Each top corner of a furnace needs a seat for a DIN 580 M12 eye bolt, whose thread is 20.5 mm long under a 30 mm collar. The seat stands on a 3 mm steel flange with a 13 mm clearance hole, 22 mm from the casing's side; at the front it is also 22 mm from the face, where the fold takes up the first 6 mm, and at the rear insulation starts 7 mm below the flange. With two of the four slings slack, one eye pulls straight up with 2.8 kN, and 240 seats are used a year.

A 3 mm flange gives an M12 thread less than two turns, and a nut underneath would let the bolt run 17.5 mm below the flange, into the insulation. A tapped boss on top solves both. At 12 mm high it gives one diameter of thread, and the bolt ends 20.5 - 12 - 3 = 5.5 mm below the flange, 1.5 mm clear of the insulation. A boss under 10.5 mm high would let it touch.

The diameter is 30 mm, as wide as the bolt's collar. At the front its edge then lies 7 mm from the face, just on the flat behind the fold, with room for a weld all round. That weld is about 94 mm long, so 2800 N puts only 30 N on each millimetre.

The boss is turned from S235 bar, which welds readily to the casing. It is tapped right through, and its upper edge is broken by 0.5 mm.

The part in FreeCAD (millimetres):

```python
"""Eye boss."""

import FreeCAD as App
import Part
from FreeCAD import Vector

BREAK = 0.5  # chamfer on turned ends
EYE_BOSS_D, EYE_BOSS_H = 30, 12
EYE_BOLT_D = 12  # thread, major diameter
d = EYE_BOSS_D
thread = EYE_BOLT_D
length = EYE_BOSS_H

round_part = Part.makeCylinder(d / 2, length)
top_edges = [e for e in round_part.Edges if e.CenterOfMass.z > length - 0.01]
round_part = round_part.makeChamfer(BREAK, top_edges)
hole = Part.makeCylinder(thread / 2, length + 2, Vector(0, 0, -1))
round_part = round_part.cut(hole)

result = round_part
Part.show(result)
```
